This is the visible upper body of a palm-sized, light-following toy robot; 20,000 a year. Datum: the floor under the middle of the wheel axle, x to the rear.

- It sits on a base at z = 13. The base's edge is a circle of about 60.5 radius, cut off at x = -57.4 and 52 and notched for the wheels from x = -22 to 23 beyond y = ±46.
- Four base sockets, 5.5 deep, have screw seats at (-30, ±41, 15) and (31.5, ±41, 22). They are 4.6 wide in front and 4.8 behind. Their ramps push the shell 1.2 rearward as it seats. Screws are 2.2 x 6.5, from below.
- Six 2.9 mm lenses look out at z = 16.6, tips at (-55.35, ±7.7), (-54.3, ±22.3) and (-46.2, ±37.5), turned 5, 20 and 37 degrees outward.
- 3 mm shafts leave sideways at z = 21. Under each, a tongue of the base stands in line with the side wall, 5.3 wide at z = 13 and narrowing to z = 18.8.
- A loose nut at (23.6, -31.5), top at z = 15.3, must stay down.
- Contents reach z = 28.4.
- 110 N may press anywhere on the roof.
- The mould has no slides.

The shell has to drop over lenses and shafts that are already in place, from a mould that opens straight. It is moulded in ABS with a 1.8 mm wall.

The nose leans back 32 degrees. Core and cavity can then meet at 4 degrees inside each lens hole, and a channel below each hole lets its lens come up from the rim. The holes leave 0.25 mm round the domes, so the shell never bears on them. The shafts pass through arches open at the rim, 1.2 mm longer to the rear for the slide.

Four 4.4 mm bosses reach down into the sockets. If all 110 N lands on one, its end ring of 6 mm² sees 18 MPa, which ABS bears. A fifth post, a tube, ends 0.3 mm above the nut. All five are cored up into the roof, so that no sink mark shows on top.

The part in build123d (millimetres):

```python
"""Shell."""

import functools
import math
from build123d import *

RIB_DRAFT = 0.6
SHUT_OFF = 4  # the draft where the halves of a mould shut on each other
LEAD_IN = 0.4  # the chamfer where one piece enters another
TYRE_D = 42
AXLE_Z = TYRE_D / 2
SEAM_Z = 13
WALL = 1.8
CHEEK_R, HAUNCH_R = 60.2, 60.6
NOSE_X, NOSE_LEAN, NOSE_CORNER_R = -57.4, 32, 14
TAIL_X, TAIL_LEAN, TAIL_CORNER_R = 52, 16, 11
CHEEK_LEAN, HAUNCH_LEAN = 9, 1
FRONT_EDGE_R, REAR_EDGE_R = 10, 7
ROOF = [(-66, 14.2), (-52, 19.5), (-38, 24.7), (-26, 29.4), (-14, 33.3), (-2, 35.2), (10, 35.4), (30, 34), (56, 32.2)]  # x, z
CROWN_R = 420
WELL_Y, WELL_FRONT_X, WELL_REAR_X = 46, -22, 23
WELL_LEAN, WELL_REAR_LEAN = 1.5, 20
WELL_CORNER_R, WELL_EDGE_R = 3, 4
SHAFT_SLOT = 4.4  # lets the shell down over the motor shafts
HOOK = 1.2  # the shell comes down this far ahead of its place, and slides back over the lenses at 45 degrees
LENS_Z, LENS_L, LENS_D = 16.6, 5.2, 2.9
SENSOR_LAP, EMITTER_LAP = 0.45, 0.55  # a dome reaches this far over the sill of its hole
LENS_ROWS = [(-55.35, 7.7, 175, SENSOR_LAP, 41), (-54.3, 22.3, 160, SENSOR_LAP, 41), (-46.2, 37.5, 143, EMITTER_LAP, 27)]
LENS_ROOM = 0.25  # round each dome, so that the shell never bears on it
SEAT_FLARE, SEAT_L = 30, 4  # each hole is countersunk from inside, square to the skin
PLATE = 1.6
DECK_Z = SEAM_Z - PLATE
BELLY_Z = 7.4  # the pan under the deck
PILOT_D = 1.8
SHELL_BOSS_D, SHELL_PILOT_L, BOSS_CHAMFER = 4.4, 5.5, 0.3
PILLARS = [(-30, 41, 15, 0.1), (31.5, 41, 22, 0.2)]  # x, y, the height at which the shell's boss stands in the base's pillar, its play a side
PILLAR_SOCKET = 5.5  # so deep that it guides the shell before the nose reaches the lenses; a ramp at its floor pushes the shell back
BAY_X = 23.6
DOOR_SCREW_Y = -31.5
DOOR_HEAD_SEAT = 2.2
DOOR_EAR_H = DOOR_HEAD_SEAT + PLATE
KEEPER_T = 0.5
EAR_SEAT_Z = BELLY_Z + DOOR_EAR_H + KEEPER_T
NUT_Z = EAR_SEAT_Z + PLATE
NUT_POST_D, NUT_POST_BORE, NUT_LIFT = 4.9, 2.9, 0.3  # a tube from the shell's roof keeps the nut in its pocket
NUT_H = 2
SEAM = Plane.XY.offset(SEAM_Z)
STANDING = (Align.CENTER, Align.CENTER, Align.MIN)
HANGING = (Align.CENTER, Align.CENTER, Align.MAX)


def tan(angle):
    return math.tan(math.radians(angle))


def sin(angle):
    return math.sin(math.radians(angle))


def cos(angle):
    return math.cos(math.radians(angle))


def level(z):
    return Plane.XY.offset(z)


def pair(x, y):
    """A place on the left and the same on the right."""
    return [(x, -y), (x, y)]


LENSES = [(Location((x, side * y, LENS_Z), (0, 0, side * heading)), lap, lean) for side in (-1, 1) for x, y, heading, lap, lean in LENS_ROWS[::side]]


def sky(wall):
    """All that lies over the roof: the side profile, swept along the crown."""
    crown = Axis((0, 0, max(z for _, z in ROOF) - CROWN_R), (1, 0, 0))
    line = Edge.make_spline(ROOF)
    points = [Vector(p) + line.tangent_at(line.param_at_point(p)).rotate(Axis.Z, -90) * wall for p in ROOF]
    with BuildSketch(Plane.XZ) as profile:
        with BuildLine():
            Spline(*points)
            Polyline(points[-1], (points[-1].X, TYRE_D), (points[0].X, TYRE_D), points[0])
        make_face()
    with BuildPart() as part:
        revolve(profile.sketch.rotate(crown, -10), axis=crown, revolution_arc=20)
    return part.part


def wheel_well(wall, side):
    with BuildPart() as part:
        with BuildSketch(SEAM):
            with Locations(((WELL_FRONT_X + WELL_REAR_X) / 2, side * (WELL_Y + 15))):
                Rectangle(WELL_REAR_X - WELL_FRONT_X + 2 * wall, 30 + 2 * wall)
        extrude(amount=25, both=True)
        draft(part.faces().sort_by(Axis.X)[-1], SEAM, -WELL_REAR_LEAN)
        draft([part.faces().sort_by(Axis.X)[0], *part.faces().filter_by(Axis.Y)], SEAM, -WELL_LEAN)
        fillet([e for e in part.edges() if abs(e.center().Z - SEAM_Z) < 1], WELL_CORNER_R + wall)
    return part.part


@functools.cache
def skin(wall=0):
    """The solid body above the seam; with a wall, the room inside it, which runs on below the seam."""
    low, high = SEAM_Z - 3, TYRE_D - 4
    with BuildPart() as part:
        for way, radius, lean, end, end_lean, corner in (
            (-1, CHEEK_R, CHEEK_LEAN, NOSE_X, NOSE_LEAN, NOSE_CORNER_R),
            (1, HAUNCH_R, HAUNCH_LEAN, TAIL_X, TAIL_LEAN, TAIL_CORNER_R),
        ):
            with BuildPart() as half:
                radii = [radius - wall / cos(lean) - (z - SEAM_Z) * tan(lean) for z in (low, high)]
                with Locations(Location((0, 0, low), (0, 0, -90 * way))):
                    Cone(*radii, high - low, arc_size=180, align=None)
                split(bisect_by=Plane((end - way * wall / cos(end_lean), 0, SEAM_Z), z_dir=(-way, 0, -tan(end_lean))))
                fillet(half.edges().filter_by(GeomType.ELLIPSE), corner - wall)
        # A nick inside each well parts the front edge of the roof from the rear one.
        with Locations(*pair(0, WELL_Y + 10.5)):
            Box(8, 20, 2 * high, mode=Mode.SUBTRACT)
        add(sky(wall), mode=Mode.SUBTRACT)
        for way, radius in ((-1, FRONT_EDGE_R), (1, REAR_EDGE_R)):
            roof = part.faces().filter_by(GeomType.REVOLUTION)[0]
            fillet([e for e in roof.edges() if way * e.center().X > 15], radius - wall)
        whole, wells = part.part, [wheel_well(wall, side) for side in (-1, 1)]
        add(wells, mode=Mode.SUBTRACT)
        fillet([e for e in new_edges(whole, *wells, combined=part.part) if e.center().Z > SEAM_Z], WELL_EDGE_R - wall)
        split(bisect_by=SEAM.offset(-1 if wall else 0))
    return part.part


def sill_plane(lap):
    """The back of the sill under a dome, in the lens's frame; it faces into the shell."""
    return Plane((-lap, 0, 0), z_dir=(-1, 0, -tan(SHUT_OFF)))


@functools.cache
def lens_room(lap, lean):
    """In the lens's frame: the countersunk hole that its dome fills, the room for its body, and the channel by which it comes up from the rim."""
    radius = LENS_D / 2 + LENS_ROOM
    dome, apex = Pos(X=-LENS_D / 2), radius / sin(SEAT_FLARE)
    with BuildPart() as part:
        # The channel's flanks run into the countersink where this starts to overhang.
        flank = math.degrees(math.acos((sin(SEAT_FLARE) - sin(SHUT_OFF) * sin(lean)) / (cos(SHUT_OFF) * cos(lean))))
        drop = LENS_Z - SEAM_Z + 1
        front = (radius - 0.05 + drop * sin(SHUT_OFF)) / (cos(SHUT_OFF) * cos(flank))
        with BuildSketch(level(-drop)):
            with Locations(dome):
                Polygon((front, 0), *pair(-LENS_D / 2, (front + LENS_D / 2) / tan(flank))[::-1], align=None)
        extrude(amount=drop + LENS_D / 2, taper=SHUT_OFF)
        split(bisect_by=sill_plane(lap))
        overhang = math.degrees(math.atan(tan(SEAT_FLARE) ** 2 * tan(lean)))
        split(bisect_by=Plane(dome * Rot(Y=-lean) * Pos(X=apex) * Rot(Y=-overhang)), keep=Keep.BOTTOM)
        with Locations(dome * Rot(Y=90 - lean)):
            Cone((apex + SEAT_L / 2) * tan(SEAT_FLARE), (apex - SEAT_L / 2) * tan(SEAT_FLARE), SEAT_L)
        with Locations(dome * Rot(Y=90)):
            Cylinder(radius - 0.05, LENS_L, align=HANGING)
    return part.part


def lens_rooms():
    return [tip * lens_room(lap, lean) for tip, lap, lean in LENSES]


def shaft_slot():
    """The arch in both side walls through which the motor shafts pass; it is wider to the rear, for the shell to slide back."""
    top = AXLE_Z + SHAFT_SLOT / 2
    with BuildPart() as part:
        with BuildSketch(Plane.XZ) as arch:
            with Locations((HOOK / 2, DECK_Z)):
                Trapezoid(SHAFT_SLOT + HOOK + 2 * (AXLE_Z - DECK_Z) * tan(SHUT_OFF), top - DECK_Z, 90 - SHUT_OFF, align=(Align.CENTER, Align.MIN))
            fillet(arch.vertices().group_by(Axis.Y)[-1], SHAFT_SLOT / 2)
        extrude(amount=WELL_Y + 1, both=True)
    return part.part


def pilot_hole(depth):
    """The hole for a screw for plastics, with its lead-in; the mouth lies at z = 0."""
    with BuildPart() as part:
        Cylinder(PILOT_D / 2, depth, align=HANGING)
        Cone(PILOT_D / 2, PILOT_D / 2 + LEAD_IN, LEAD_IN, align=HANGING)
    return part.part


@functools.cache
def shell_room():
    """The inside of the shell, with its screw bosses, their ribs and the tube over the door's nut."""
    with BuildPart() as part:
        add(skin(WALL))
        bosses = [(place, z, SHELL_BOSS_D) for x, y, z, _ in PILLARS for place in pair(x, y)]
        for place, z, outside in [*bosses, ((BAY_X, DOOR_SCREW_Y), NUT_Z + NUT_H + NUT_LIFT, NUT_POST_D)]:
            with BuildPart(mode=Mode.SUBTRACT) as boss:
                with Locations((*place, z)):
                    Cone(outside / 2, outside / 2 + (TYRE_D - z) * tan(RIB_DRAFT), TYRE_D - z, align=STANDING)
                chamfer(boss.edges().sort_by(Axis.Z)[0], BOSS_CHAMFER)
            # Cored into the roof, so that no sink shows there
            depth = max(point.Z for point, _ in skin(WALL).find_intersection_points(Axis(place, (0, 0, 1)))) - z + 0.3
            if outside == SHELL_BOSS_D:
                with BuildSketch(level(z + PILLAR_SOCKET + 0.5)):
                    with Locations(Location(place, math.degrees(math.atan2(place[1], place[0])))):
                        Rectangle(12, 0.9, align=(Align.MIN, Align.CENTER))
                extrude(amount=TYRE_D - z, taper=-RIB_DRAFT, mode=Mode.SUBTRACT)
                with Locations(Location((*place, z), (180, 0, 0))):
                    add(pilot_hole(SHELL_PILOT_L))
                bore, start = PILOT_D, SHELL_PILOT_L
            else:
                bore, start = NUT_POST_BORE, 0
            with BuildSketch(level(z + start)):
                with Locations(place):
                    Circle(bore / 2)
            extrude(amount=depth - start, taper=RIB_DRAFT)
    return part.part


with BuildPart() as part:
    add(skin())
    add(shell_room(), mode=Mode.SUBTRACT)
    add(shaft_slot(), mode=Mode.SUBTRACT)
    add(lens_rooms(), mode=Mode.SUBTRACT)

result = part.part
```
